Design the swinging arm that carries the grade vial of a slope-setting level. All positions are from its pivot, a 4.97 mm journal 5.35 mm long between a rivet head and the frame's 2.5 mm web. The web's top edge is 12.3 mm above the pivot, the sole's top 17.3 mm below, and the tool ends 285.8 mm away. A notch in the web, 54 mm long and centred 87 mm out, has its floor level with the pivot. The frame's head stands 6.3 mm behind the pivot, and a 45° gusset in the web comes down from it to the top edge 8.5 mm out. A slider with a tongue 4.93 mm wide and 11.9 mm long sets the angle. Its leading end is centred 264·sin 2°/sin(2° + θ) mm out, on a line through the pivot, for θ from 0 to 2.39° (1/2 inch per foot); the rest trails outward. At that leading end a boss on the slider runs in a 5 mm slot in the web, which rises at 2° towards the pivot and stops the slider at both ends. The slider's index points 7.5 mm above that line on the outer face, where the slope is read. The vial is 8 × 38 mm glass, set in plaster and seen from above over 25 mm. A hand may press the tail down with 100 N at full slope. Yearly need: 5,000, for wet, gritty sites.

With the slider 120.5 mm out, 100 N on the tail makes the pivot pull 137 N, and the end of the vial's window carries 13.7 N m. The arm is die cast in A380 and polished bare. A lip over the web's edge and a 3.5 × 4.5 mm lower rib stiffen a 1.6 mm blade. At the window the section is about 4950 mm⁴ and the lower edge sees 41 MPa. The window's corners on the outer side have 3 mm radii.

The blade is thin for another reason: the 9 mm vial bore is drilled from the pivot's end, and the drill passes 0.25 mm above it. Only a hub and a 12 mm wide track rise to 5.1 mm to bear on the web, which leaves 0.25 mm of end play on the journal.

The housing is 46 mm long, 4 mm clear of the notch at each end. The 5 mm slot, the pivot hole and 17 scale marks are cut from one zero. The closest marks are 4.2 mm apart.

The part in FreeCAD (millimetres):

```python
"""Arm, from the pivot's axis and the outer face: x rises, y runs out to the tail, z goes in towards the web."""

import FreeCAD as App
import Part
from FreeCAD import Vector
from math import atan, degrees, radians, sin, tan

inch = 25.4
root_r, edge_r, cove_r = 0.8, 0.5, 2.2
draft_angle = 1.5
length = 12 * inch
web_t = 2.5
head_w = inch / 2
pivot_y = 19
arm_l, arm_t, arm_top = length - pivot_y, (head_w - web_t) / 2, 14.5
lip_start, lip_t, lip_w = 11, 1.8, 8.2
housing_y, housing_l, housing_h = 87, 46, 14
grade_x = arm_top - head_w / 2
blade_t, blade_low, nose, hub_d, track_w = 1.6, 16, 5.5, 8, 12  # the blade lies in front of the web, clear of the bore's line
rib_t, rib_w = 3.5, 4.5  # the blade's lower edge is ribbed, so that a hand on the tail does not strain the vial's seat
window_r = 3  # the window's corners are fullest on the scale side, where they carry that load
window_l = inch
vial_l = 38
bore_d = 9  # the room round the glass takes the plaster
bore_end, bore_point = vial_l / 2 - 1.6, 118  # the drill's cone centres the vial's round end
slot_w, slot_angle, zero_reach = 5, 2, 264
full_grade, scale_steps = 0.5 / 12, 16  # half an inch to the foot in thirty-seconds
scale_x, scale_depth, scale_ticks = 7.5, 0.2, [5.5, 2.5, 4, 2.5]
overrun = 0.5  # the arm's slot is longer, so that the slot in the frame's web stops the slider
tongue_run = 7
pivot_d = 5


def tilt(grade):
    return degrees(atan(grade))


def reach(grade):
    """From the pivot to the slider: where the two slots cross at this grade."""
    return zero_reach * sin(radians(slot_angle)) / sin(radians(slot_angle + tilt(grade)))


arm_slot = (zero_reach + tongue_run + overrun, reach(full_grade) - overrun)
scale_marks = [(reach(full_grade * k / scale_steps), scale_ticks[k % 4]) for k in range(scale_steps + 1)]
lip_x = arm_top - lip_t
housing_ends = (housing_y - housing_l / 2, housing_y + housing_l / 2)


def face_of(points):
    return Part.Face(Part.makePolygon(points + points[:1]))


def drafted(points, height):
    """Raises a convex outline, given anticlockwise, with draft on its sides."""
    inset = height * tan(radians(draft_angle))
    low = [Vector(x, y, 0) for x, y in points]
    sides = [(end - start).normalize() for start, end in zip(low, low[1:] + low[:1])]
    high = [
        corner + (after - before) * (inset / before.cross(after).z) + Vector(0, 0, height)
        for corner, before, after in zip(low, sides[-1:] + sides[:-1], sides)
    ]
    faces = [face_of(low), face_of(high)]
    for k in range(len(low)):
        faces.append(face_of([low[k - 1], low[k], high[k], high[k - 1]]))
    return Part.makeSolid(Part.makeShell(faces))


def pivot_and_slot(diameter, width, bottom=0, taper=0):
    """Makes a round at the pivot and a slot along the slider's run, from the bottom up to the web."""
    up = Vector(0, 0, 1)

    def half_profile(size, y):
        low, high = [size / 2 - z * tan(radians(taper)) for z in (bottom, arm_t)]
        return face_of([
            Vector(0, y, bottom),
            Vector(low, y, bottom),
            Vector(high, y, arm_t),
            Vector(0, y, arm_t),
        ])

    pivot = half_profile(diameter, 0).revolve(Vector(0, 0, 0), up, 360)
    far, near = arm_slot
    far_end = half_profile(width, far).revolve(Vector(0, far, 0), up, 180)
    near_end = half_profile(width, near).revolve(Vector(0, near, 0), Vector(0, 0, -1), 180)
    side = half_profile(width, near).extrude(Vector(0, far - near, 0))
    other_side = side.mirror(Vector(0, 0, 0), Vector(1, 0, 0))
    slot = side.multiFuse([other_side, far_end, near_end]).removeSplitter()
    return [pivot, slot]


def edges_within(shape, low, high):
    """The edges whose centres lie in a box."""
    box = App.BoundBox(*low, *high)
    return [edge for edge in shape.Edges if box.isInside(edge.CenterOfMass)]


def middle_of(edge):
    return edge.valueAt(edge.getParameterByLength(edge.Length / 2))


def is_square(edge):
    """Whether a level edge runs along x or y."""
    along = edge.tangentAt(edge.FirstParameter)
    return abs(along.x * along.y) < 1e-6


def is_sharp(edge, solid):
    """Whether the two faces beside an edge meet at an angle."""
    middle = middle_of(edge)
    normals = [
        face.normalAt(*face.Surface.parameter(middle))
        for face in solid.ancestorsOfType(edge, Part.Face)
    ]
    return normals[0].cross(normals[1]).Length > 0.1


def blend(solid, inside):
    """Fillets a casting's inside corners, then rounds the outside edges that stand above the blade."""
    middles = [
        middle_of(edge)
        for edge in solid.Edges
        if edge.CenterOfMass.z > blade_t + edge_r
        and not any(edge.isSame(root) for root in inside)
        and is_sharp(edge, solid)
    ]
    solid = solid.makeFillet(root_r, inside)
    edges = solid.Edges
    rims = []
    for middle in middles:
        point = Part.Vertex(middle)
        rims.append(min(edges, key=lambda edge: edge.distToShape(point)[0]))
    return solid.makeFillet(edge_r, rims)


def vial_bore():
    depth = housing_y + bore_end
    axis = Vector(grade_x, 0, head_w / 2)
    profile = face_of([
        axis,
        axis + Vector(bore_d / 2, 0, 0),
        axis + Vector(bore_d / 2, depth, 0),
        axis + Vector(0, depth + bore_d / 2 / tan(radians(bore_point / 2)), 0),
    ])
    return profile.revolve(axis, Vector(0, 1, 0), 360)


def rounded_rect(width, height, radius, z):
    """A wire round the window's centre."""
    x, y = width / 2 - radius, height / 2 - radius
    arcs = [
        Part.makeCircle(
            radius, Vector(arm_top + dx, housing_y + dy, z), Vector(0, 0, 1), start, start + 90
        )
        for dx, dy, start in [(x, y, 0), (-x, y, 90), (-x, -y, 180), (x, -y, 270)]
    ]
    edges = []
    for arc, following in zip(arcs, arcs[1:] + arcs[:1]):
        end = arc.valueAt(arc.LastParameter)
        start = following.valueAt(following.FirstParameter)
        edges += [arc, Part.LineSegment(end, start).toShape()]
    return Part.Wire(edges)


def window():
    flare = 2 * head_w * tan(radians(draft_angle))
    low = rounded_rect(head_w, window_l, window_r, 0)
    high = rounded_rect(head_w + flare, window_l + flare, root_r, head_w)
    return Part.makeLoft([low, high], True, True)


def arm_casting():
    blade = drafted([
        (-blade_low + nose / 2, -nose),
        (nose, -nose),
        (arm_top, lip_start),
        (arm_top, arm_l),
        (-blade_low + nose / 2, arm_l),
        (-blade_low, arm_l - nose / 2),
        (-blade_low, -nose / 2),
    ], blade_t)
    # lip over the web's top edge
    lip_low = lip_start - lip_t * (lip_start + nose) / (arm_top - nose)
    lip = drafted([(lip_x, lip_low), (arm_top, lip_start), (arm_top, arm_l), (lip_x, arm_l)], lip_w)
    # rib along the lower edge
    rib = drafted([
        (-blade_low, 0),
        (-blade_low + rib_t, 0),
        (-blade_low + rib_t, arm_l - nose),
        (-blade_low, arm_l - nose),
    ], rib_w)
    # vial housing, coved into the lip
    housing = drafted([
        (arm_top - housing_h, housing_ends[0]),
        (arm_top, housing_ends[0]),
        (arm_top, housing_ends[1]),
        (arm_top - housing_h, housing_ends[1]),
    ], head_w)
    arm = blade.multiFuse([lip, rib, housing]).removeSplitter()
    arm = arm.makeFillet(cove_r, edges_within(
        arm,
        (lip_x, housing_ends[0] - 1, lip_w - 0.1),
        (arm_top, housing_ends[1] + 1, lip_w + 0.1),
    ))
    arm = arm.cut(window())  # the grade vial's window

    # the feet of the rib, lip and housing, and the corners between lip and housing
    feet = edges_within(
        arm,
        (-blade_low + 1, -1, blade_t - 0.1),
        (arm_top - 1, arm_l - nose + 1, blade_t + 0.1),
    )
    corners = edges_within(
        arm,
        (lip_x, housing_ends[0] - 1, blade_t + 1),
        (lip_x + 0.5, housing_ends[1] + 1, lip_w + cove_r),
    )
    roots = [edge for edge in feet if is_square(edge)]
    roots += [edge for edge in corners if isinstance(edge.Curve, Part.Line)]
    arm = blend(arm, roots)

    # the hub and the track, which bear on the web
    arm = arm.multiFuse(pivot_and_slot(hub_d, track_w, blade_t, 2 * draft_angle))
    hub_foot = edges_within(
        arm,
        (-hub_d / 2, -hub_d / 2, blade_t - 0.1),
        (hub_d / 2, hub_d / 2, blade_t + 0.1),
    )
    track_foot = edges_within(
        arm,
        (-track_w / 2, arm_slot[1] - track_w / 2, blade_t - 0.1),
        (track_w / 2, arm_slot[0] + track_w / 2, blade_t + 0.1),
    )
    return arm.makeFillet(root_r, hub_foot + track_foot)


arm = arm_casting().cut(vial_bore())  # drilled from the pivot's end
for opening in pivot_and_slot(pivot_d, slot_w):
    arm = arm.cut(opening)
for y, size in scale_marks:  # the grade scale
    notch = face_of([
        Vector(scale_x, y + scale_depth, 0),
        Vector(scale_x, y, scale_depth),
        Vector(scale_x, y - scale_depth, 0),
        Vector(scale_x, y, -scale_depth),
    ])
    arm = arm.cut(notch.extrude(Vector(size, 0, 0)))

result = arm
Part.show(result)
```
